The speaker of a desk robot sits in a small sealed box and fires downward. This part is the box's floor. Measure from its underside, on the speaker's axis, in mm: x right, y back, z up.

- Speaker: oval 50 × 30, rim 5 deep, moving cone within 44 × 24. It rests on foam 1.5 mm thick that should end 1 mm thick. Four ears, 1.5 thick and flush with the rim's upper side, at x ±25.5, y ±8.5, take ST2.2 × 6.5 screws.
- Cover: ABS, wall 2, outline 68 wide, flat at y 18.5, front arc of radius 69.3 about y 49.5, corners 8. The joint is airtight and never opened.
- Two 1 mm leads leave through a notch in the cover at x −34, y 9, 3.6 wide, their centres at z 9.2.
- Two grommets at x ±40.5, y 3 fit 6.4 holes in a 2 mm panel.
- A foam seal 3 wide sticks under the edge.

We need 20,000 a year.

ABS, because the cover is ABS and the two can be welded ultrasonically into an airtight joint. Two flat faces would melt unevenly and could leak, so the plate carries the energy director that such a weld needs: a pointed ridge 0.5 mm high and 0.6 mm wide, 1 mm in from the cover's outline and so under the middle of its wall. It runs all round but for the notch, where a tongue takes its place. The part is moulded flat side down, which leaves a smooth face for the foam seal.

The grommets ask for a 2 mm panel, so the whole plate is 2 mm, with an ear on each side for them. The opening is 44 × 24 mm, leaving a 3 mm land under the speaker's rim for its foam.

On the plate stands a step 1.6 mm high. Its outside centres the cover with 0.1 mm of play. Its inside is 0.25 mm larger all round than the speaker and centres both foam and rim. Four bosses rise to z 6.5, where the ears lie once the foam is at 1 mm. Their pilot holes stop 0.9 mm above the underside, so no screw lets air through. A small tongue fills the cover's notch up to just below the leads, and a dab of glue round tongue and leads must seal the rest. The tongue's inner side starts 0.3 mm inside the step: if it started at the step's foot, its draft of 3° would leave a groove between them, 1.6 mm deep but only 0.08 mm wide at its mouth, which no mould can form.

CAD program (CadQuery, mm):

```python
"""Speaker baffle."""

import math
import cadquery as cq


def tan(degrees):
    return math.tan(math.radians(degrees))


def pair(x, *ys):
    return [(side * x, y) for y in ys for side in (-1, 1)]


DRAFT = 1
SMALL_BOSS = 4.6
SMALL_PILOT = 1.75
BOX_Y = -49.5
BOX_W = 68
BOX_BACK = 18.5
BOX_R = 69.3
BOX_CORNER = 8
BOX_WALL = 2
GROMMETS = pair(40.5, 3)
GROMMET_D = 9
GROMMET_GROOVE = 6.4
SPEAKER_L = 50
SPEAKER_W = 30
SPEAKER_LAND = 3
SPEAKER_RIM = 5
SPEAKER_EAR_T = 1.5
SPEAKER_SCREWS = pair(25.5, -8.5, 8.5)
BOX_STEP = 1.6
RIDGE_H, RIDGE_W = 0.5, 0.6
SPEAKER_Z, LEAD_Z, LEAD_W = BOX_WALL + 1, 7.2, 3  # the gasket is squeezed by a third
LEAD_AT = (-BOX_W / 2, 9)


def posts(places, root, tip, d, draft=DRAFT / 2):
    """Round bosses (or cored holes) from z = root to z = tip, d across at the tip and drafted toward the root."""
    height = abs(tip - root)
    cone = cq.Solid.makeCone(
        d / 2 + height * tan(draft),
        d / 2,
        height,
        cq.Vector(0, 0, root),
        cq.Vector(0, 0, math.copysign(1, tip - root)),
    )
    return cq.Workplane("XY").pushPoints(places).eachpoint(cone, useLocalCoordinates=True)


def pilots(places, mouth, depth, d):
    """Cored pilot holes with draft and a lead-in; a positive depth goes toward +z."""
    cores = posts(places, mouth, mouth + depth, d - abs(depth) * tan(DRAFT / 2))
    return cores.union(posts(places, mouth, mouth + math.copysign(0.5, depth), d, 35))


def box_plan(inset=0.0):
    """The outline of the speaker box, drawn in by inset."""
    return (
        cq.Sketch()
        .push([(0, -BOX_Y)])
        .circle(BOX_R - inset)
        .reset()
        .push([(0, BOX_BACK - inset - BOX_R / 2)])
        .rect(BOX_W - 2 * inset, BOX_R, mode="i")
        .reset()
        .vertices()
        .fillet(BOX_CORNER - inset)
        .reset()
    )


def ridge_side(side):
    """The solid inside one flank of the ridge: -1 for the outer flank, 1 for the inner."""
    root = box_plan((BOX_WALL + side * RIDGE_W) / 2)
    crest = box_plan((BOX_WALL + side * 0.02) / 2)
    return (
        cq.Workplane("XY", origin=(0, 0, BOX_WALL))
        .placeSketch(root, crest.moved(cq.Location(cq.Vector(0, 0, RIDGE_H))))
        .loft(ruled=True)
    )


# the weld's energy director: a pointed ridge under the middle of the cover's wall
ridge = ridge_side(-1).cut(ridge_side(1))

baffle = (
    cq.Workplane("XY")
    .placeSketch(box_plan())
    .extrude(BOX_WALL)
    .pushPoints([(0, GROMMETS[0][1])])
    .slot2D(2 * abs(GROMMETS[0][0]) + GROMMET_D + 2, GROMMET_D + 2)
    .extrude(BOX_WALL)
    .pushPoints([(0, 0)])
    .slot2D(SPEAKER_L - 2 * SPEAKER_LAND, SPEAKER_W - 2 * SPEAKER_LAND)
    .cutBlind(BOX_WALL)
)

# the step that locates the cover, with the speaker's seat in it
step = (
    cq.Workplane("XY", origin=(0, 0, BOX_WALL))
    .placeSketch(box_plan(BOX_WALL + 0.1))
    .extrude(BOX_STEP)
    .pushPoints([(0, 0)])
    .slot2D(SPEAKER_L + 0.5, SPEAKER_W + 0.5)
    .cutBlind(BOX_STEP)
)

# fills the cover's notch up to the leads, and runs into the step
lead_block = (
    cq.Workplane("XY", origin=(LEAD_AT[0] + BOX_WALL / 2 + 0.35, LEAD_AT[1], BOX_WALL))
    .rect(BOX_WALL + 0.1, LEAD_W + 0.4)
    .extrude(LEAD_Z - 0.9, taper=3)
)

ear = SPEAKER_Z + SPEAKER_RIM - SPEAKER_EAR_T
baffle = (
    baffle.union(step)
    .union(ridge)
    .union(lead_block)
    .union(posts(SPEAKER_SCREWS, BOX_WALL + BOX_STEP, ear, SMALL_BOSS - 0.1))
    .cut(pilots(SPEAKER_SCREWS, ear, 0.9 - ear, SMALL_PILOT))
    .pushPoints(GROMMETS)
    .circle(GROMMET_GROOVE / 2)
    .cutBlind(BOX_WALL)
)

result = baffle
```
